- Padding of a weight bench's seat, between a plywood board and a sewn vinyl cover.
- Datum: the board's top face. The board is 362 mm long and 286 mm wide, with bowed sides and 39 mm corners. The flanges of four tee nuts, each 19 mm across, stand 1.5 mm above the datum.
- The cover is 1 mm thick. Its outside lies 1 mm beyond the board's edge, and its top 50 mm above the datum.
- The cover's top panel starts 38 mm in from the cover's outline. There it overlaps the side piece in a seam 8 mm wide, so the cloth is double along that band and single inside it.
- Load: 2,720 N from a seated user with a barbell. The front edge must not press into the thighs.
- 30,000 a year.

The thighs bend over the edge, so I round the whole top edge generously, to a 37 mm radius. A block cut from sheet would need that shape carved all round; moulded polyurethane foam comes out with it, and at this volume a mould makes sense.

The foam follows the board's outline, 362 × 286 mm, so the cover can be pulled evenly over both. It is 48 mm thick at the seam. Inside the seam, where there is only one layer of cloth, I raise the middle by 1 mm. That fills the step, and the top panel lies flat instead of showing a ridge.

The flat underside is the mould's parting face and gives a full surface for gluing to the board. It needs no recesses for the tee nuts: the foam gives by the 1.5 mm that their flanges stand up. Spread over the cushion's whole outline, the load is about 28 kPa; foam hardness is still to be settled by sitting tests.

CAD program (CadQuery, mm):

```python
"""Seat foam. z = 0 is the board's underside; the datum, its top face, is at z = 12."""

import cadquery as cq

SEAT = (364, 288, 920, 390, 1200, 38)
CUSHION_T, CUSHION_CORNER = 62, 40
BOARD_T = 12
COVER_T = 1
SEAM_LAP = 8
PANEL_Z = CUSHION_T - COVER_T


def plan(cushion, inset, bottom, top):
    """A cushion's barrel-shaped outline, drawn in by inset, as a block from bottom to top."""
    length, width, side, front, rear, _ = cushion
    block = cq.Workplane("XY", origin=(0, 0, bottom)).rect(2 * width, 2 * length).extrude(top - bottom)
    for angle, across, radius in ((0, width, side), (90, length, front), (180, width, side), (270, length, rear)):
        disc = (
            cq.Workplane("XY", origin=(radius - across / 2, 0, bottom))
            .circle(radius - inset)
            .extrude(top - bottom)
            .rotate((0, 0, 0), (0, 0, 1), angle)
        )
        block = block.intersect(disc)
    return block.edges("|Z").fillet(max(CUSHION_CORNER - inset, 2))


def pad(cushion, inset, bottom):
    """The padded shape below the top panel."""
    edge = cushion[-1]
    return plan(cushion, inset, bottom, PANEL_Z - inset).faces(">Z").edges().fillet(edge - inset)


def crown(cushion):
    """The opening that the cover's border leaves under the top panel."""
    return plan(cushion, cushion[-1] + SEAM_LAP, PANEL_Z - COVER_T, PANEL_Z)


cushion = SEAT

result = pad(cushion, COVER_T, BOARD_T).union(crown(cushion))
```
